Design the lower of two hinged halves that wedge pipe flanges together. Datum: tube axis X, joint's middle x = 0, hinge toward −Y, this half over +Z.

- Flanges: 50.5 mm diameter, rims 2.85 mm, backs 20°, gasket 2.0 mm new, 1.7 mm squeezed. Tube 38.1 mm.
- Hinge at y −33, z 0. The other half's lug, radius 6.5, fills x −9 to −0.15 and turns back 120°.
- The 5.45 mm hinge rivet must be fast in this half. Its 4 mm tenon spans x 6.5 to 9.
- A bolt eye, 12 mm diameter and 7.5 mm thick, turns at y 38, z 7.25 on a 5.95 mm pin, also fast here, with a 4.5 mm tenon over the same x. The bolt swings from −Z out through +Y.
- The other jaw's face is at z −2.25; keep 4.5 mm between jaws.

Toward −Z, the bolt pulls 1.76 kN and the hinge 2.0 kN. Detergent, steam at 121 °C. 50,000 a year.

The flanges set the groove: 20° walls, 7.4 mm apart at the rim. Its floor, at 53.6 mm diameter, clears the rim by 1.55 mm a side, so only the walls bear. The ends are eased to pass a new gasket.

I cast it in 304 by the investment process, which forms groove, slot and hinge step without draft. The arc stays under 180°, so the groove's slide can leave the wax. The band is 62 mm across.

The lug starts at x 0.15, leaving 0.3 mm to its neighbour. The jaw is 10 mm thick. Its 8 mm slot gives the eye 0.25 mm a side and leaves 5 mm cheeks. At the slot's end bending is 1,760 × 7 / (10 × 10² / 6) = 74 MPa, against about 205 MPa yield.

Both rivet holes are stepped, 5.5 to 4 mm and 6 to 4.5 mm, at x 6.5. The shoulders seat there, so riveting grips only the last 2.5 mm and cannot draw the slot shut. Both are drilled from one side.

The model, in CadQuery:

```python
"""Lower half."""

import cadquery as cq
from math import acos, atan2, cos, degrees, hypot, radians, sin, sqrt, tan

FLANGE_D, FLANGE_EDGE, FLANGE_BACK = 50.5, 2.85, 20
GASKET_WEB = 1.7  # as squeezed
LIP_D, FLOOR_D = 44.4, 53.6
FLOOR_FILLET, LIP_FILLET = 0.8, 0.8  # the flanks run straight past the flanges' rims until the jaws meet
END_FILLET, END_CHAMFER = 2, 0.8  # where the groove comes out on the step
BEAR_FROM, BEAR_TO, LEAD_IN = 23, 168, 0.8  # the arc that bears on the flanges, from the hinge's side
BAND_D, BAND_W, EDGE_R = 62, 18, 1.5
HINGE_Y = -33
LUG_R, LUG_GAP, CHEEK_R, STEP_FILLET = 6.5, 0.3, 1.2, 1
STEP_ANGLE = 17  # where the lips end, about the tube's axis
BEVEL_Y, BEVEL_Z, BEVEL_R = -30.2, 10.3, 0.8  # the ridge between the step and its bevel
JAW_GAP = 4.5  # on a tight joint; it outlasts the scatter of groove, flanges and gasket
JAW_T, JAW_TIP_Y, JAW_TIP_R, JAW_ROOT_R = 10, 46, 2.5, 4
BOLT_Y = 38
SLOT_W = 8
SLOT_END_Y = 31
SLOT_R = 2
TENON_L = 2.5
HINGE_HOLE = 5.5
HINGE_TENON = 4
PIVOT_HOLE = 6
PIVOT_TENON = 4.5
BAND_R, LIP_R = BAND_D / 2, LIP_D / 2
JAW_IN, JAW_OUT = JAW_GAP / 2, JAW_GAP / 2 + JAW_T
PIVOT_Z = JAW_IN + JAW_T / 2
BORE_DEPTH = BAND_W - TENON_L
FLANK = degrees(acos((BAND_R - LUG_R) / -HINGE_Y))  # the way that the flat from lug to band faces


def polar(r, angle, y=0):
    """A point of the side view, at an angle up from -Y about (y, 0)."""
    return (y - r * cos(radians(angle)), r * sin(radians(angle)))


def groove_half_width(d):
    return GASKET_WEB / 2 + FLANGE_EDGE + (FLANGE_D - d) / 2 * tan(radians(FLANGE_BACK))


def half_body():
    """What both halves share: the grooved arc over +Z, its lug on +X, and the jaw."""
    root = (sqrt(BAND_R**2 - JAW_OUT**2), JAW_OUT)
    mouth = (sqrt(LIP_R**2 - JAW_IN**2), JAW_IN)
    end_y, end_z = lip_end = polar(LIP_R, STEP_ANGLE)
    throat = 180 - degrees(atan2(end_z, end_y - HINGE_Y) - acos(LUG_R / hypot(end_y - HINGE_Y, end_z)))
    half = (
        cq.Workplane("YZ", origin=(-BAND_W / 2, 0, 0))
        .moveTo(*polar(LUG_R, FLANK, HINGE_Y))
        .lineTo(*polar(BAND_R, FLANK))
        .threePointArc((0, BAND_R), root)
        .lineTo(JAW_TIP_Y, JAW_OUT)
        .lineTo(JAW_TIP_Y, JAW_IN)
        .lineTo(*mouth)
        .threePointArc((0, LIP_R), lip_end)
        .lineTo(*polar(LUG_R, throat, HINGE_Y))
        .threePointArc((HINGE_Y, -LUG_R), polar(LUG_R, FLANK, HINGE_Y))
        .close()
        .extrude(BAND_W)
    )
    half = half.edges("|X and >Y").fillet(JAW_TIP_R)
    half = half.edges("|X").edges(cq.selectors.NearestToPointSelector((0, *root))).fillet(JAW_ROOT_R)

    # Bevelled step, which clears the other half's lug
    step = (
        cq.Workplane("YZ", origin=(LUG_GAP / 2, 0, 0))
        .polyline([lip_end, (BEVEL_Y, BEVEL_Z), (BEVEL_Y, BAND_R), (-BAND_D, BAND_R), (-BAND_D, -BAND_R), (end_y, -BAND_R)])
        .close()
        .extrude(-BAND_W)
        .edges("|X")
        .edges(cq.selectors.NearestToPointSelector((0, BEVEL_Y, BEVEL_Z)))
        .fillet(BEVEL_R)
    )
    half = half.cut(step)
    half = half.faces("<X or >X").edges().fillet(EDGE_R)
    cheek = half.faces("|X").faces(">X[1]")
    half = cheek.edges(cq.selectors.LengthNthSelector(-1)).fillet(CHEEK_R)

    # V-groove with rounded floor and lips
    floor, lip = (groove_half_width(FLOOR_D), -FLOOR_D / 2), (groove_half_width(LIP_D), -LIP_R)
    land = lip[0] + LIP_FILLET
    right = [floor, lip, (land, -LIP_R), (land, 1 - LIP_R)]
    left = [(-x, y) for x, y in reversed(right)]
    groove = (
        cq.Sketch()
        .polygon([*right, *left, floor])
        .vertices("<Y")
        .fillet(FLOOR_FILLET)
        .reset()
        .vertices(cq.selectors.BoxSelector((-lip[0] - 0.1, lip[1] - 0.1, -1), (lip[0] + 0.1, lip[1] + 0.1, 1)))
        .fillet(LIP_FILLET)
        .reset()
    )
    half = half.cut(cq.Workplane("XY").placeSketch(groove).revolve(360, (0, 0, 0), (1, 0, 0)))

    # Lead-in: a larger groove about a sunk centre eases both ends, so that they pass an unsqueezed gasket
    centre = (0, *polar(-LEAD_IN / cos(radians(BEAR_TO - BEAR_FROM) / 2), (BEAR_FROM + BEAR_TO) / 2))
    depth = BAND_R - LIP_R
    bottom, top = groove_half_width(FLOOR_D), groove_half_width(FLOOR_D - 2 * depth)
    low = -FLOOR_D / 2 - LEAD_IN
    lead_in = (
        cq.Sketch()
        .polygon([(-bottom, low), (bottom, low), (top, low + depth), (-top, low + depth), (-bottom, low)])
        .vertices("<Y")
        .fillet(END_FILLET)
        .reset()
    )
    sunk = cq.Workplane("XY", origin=centre)
    half = half.cut(sunk.placeSketch(lead_in).revolve(180, (0, 0, 0), (-1, 0, 0)))
    half = half.cut(cq.Workplane("XY", origin=centre).placeSketch(lead_in).extrude(-LUG_R))

    # The step blends into the lug, and the groove's end on it is chamfered
    inward = cq.Vector(0, BEVEL_Z - end_z, end_y - BEVEL_Y)
    tread = half.faces(cq.selectors.ParallelDirSelector(inward))
    floor_end = tread.vertices(">X").vertices("<Z").val().Center()
    half = tread.edges(">X").fillet(STEP_FILLET)
    grow = 1.5 * END_CHAMFER
    side = grow / cos(radians(FLANGE_BACK))
    bottom = groove_half_width(FLOOR_D + 2 * grow) + side
    top = groove_half_width(FLOOR_D - 2 * (depth + grow)) + side
    end = (
        cq.Sketch()
        .polygon([(0, -grow), (0, depth + grow), (-top, depth + grow), (-bottom, -grow), (0, -grow)])
        .vertices("<Y")
        .fillet(END_FILLET)
        .reset()
    )
    chamfer = (
        cq.Workplane(cq.Plane(origin=(0, floor_end.y, floor_end.z), xDir=(1, 0, 0), normal=inward))
        .workplane(offset=-END_CHAMFER / 2)
        .placeSketch(end)
        .extrude(2 * END_CHAMFER, taper=45)
    )
    return half.cut(chamfer)


def lower_casting():
    slot = (  # slot for the bolt's eye
        cq.Workplane("XY", origin=(0, JAW_TIP_Y, JAW_IN))
        .rect(SLOT_W, 2 * (JAW_TIP_Y - SLOT_END_Y))
        .extrude(JAW_T)
        .edges("|Z")
        .fillet(SLOT_R)
    )
    return half_body().cut(slot)


# stepped holes, on whose floors the rivets' shoulders seat
result = (
    lower_casting()
    .copyWorkplane(cq.Workplane("ZY", origin=(-BAND_W / 2, HINGE_Y, 0)))
    .cboreHole(HINGE_TENON, HINGE_HOLE, BORE_DEPTH)
    .copyWorkplane(cq.Workplane("ZY", origin=(-BAND_W / 2, BOLT_Y, PIVOT_Z)))
    .cboreHole(PIVOT_TENON, PIVOT_HOLE, BORE_DEPTH)
)
```
